- Lower half of a small mast on a truck's roof. The upper half carries a lamp and a horn, and folds down for transport.
- Datum: the top of a base plate, 70 long and 90 wide, on which the post stands with its centre line 15 behind the front edge.
- Joint with the upper half: a flat leaf lies against the post's side, clamped by one M10 bolt 184 above the datum. Loosening the bolt lets it fold.
- An aerial bracket, 30 wide and 8 thick, is welded to the post's rear edge 54 to 62 up.
- The upper half weighs about 2 kg. A hand may push the lamp sideways with 100 N, 368 up.
- Outdoors in rain at times. One per truck, 12 a year.

The fold needs a flat friction face, so the post is a flat profile cut from 10 mm S235, zinc-plated once its base and the aerial bracket are welded on. Round the bolt it widens from 28 to about 61 mm, which gives the leaf a broad face to be clamped on. The M10 thread is cut straight into the post, so one spanner works the joint.

Sideways is the weak direction. A gusset 22 wide and 34 high broadens the foot to 50 mm at the weld. Just above it the hand's push gives 100 × 0.334 = 33 N m. On 28 × 10² / 6 = 467 mm³ that is 72 MPa, well under yield.

The rear edge above the gusset stays straight, so the aerial bracket meets it squarely.

CAD program (CadQuery, mm):

```python
"""Mast post. Origin on the bolt's axis, X to the rear, Y up; the top of the base plate lies at y = -184."""

import cadquery as cq

ROOF_Z = 1180
MAST_W = 28
MAST_T = 10
MAST_JOINT_Z, LOZENGE, MAST_GUSSET = 1372, (66, 130), (22, 34)
MAST_PLATE = 8


def mast_leaf(reach, hole):
    """A half of the folding mast: a lozenge about the clamp screw, and a stem to y = reach."""
    lozenge = (
        cq.Workplane("XY")
        .polyline([(LOZENGE[0] / 2, 0), (MAST_W / 2, LOZENGE[1] / 2 - 10), (-MAST_W / 2, LOZENGE[1] / 2 - 10), (-LOZENGE[0] / 2, 0),
                   (-MAST_W / 2, 10 - LOZENGE[1] / 2), (MAST_W / 2, 10 - LOZENGE[1] / 2)])
        .close()
        .extrude(MAST_T)
        .edges("<X or >X")
        .fillet(40)
    )
    stem = cq.Workplane("XY").center(0, reach / 2).rect(MAST_W, abs(reach)).extrude(MAST_T)
    bore = cq.Workplane("XY").circle(hole / 2).extrude(MAST_T)
    return lozenge.union(stem).cut(bore)


foot = ROOF_Z + MAST_PLATE - MAST_JOINT_Z
gusset = (
    cq.Workplane("XY")
    .polyline([(MAST_W / 2, foot), (MAST_W / 2 + MAST_GUSSET[0], foot), (MAST_W / 2, foot + MAST_GUSSET[1])])
    .close()
    .extrude(MAST_T)
)
post = mast_leaf(foot, 10).union(gusset)

result = post
```
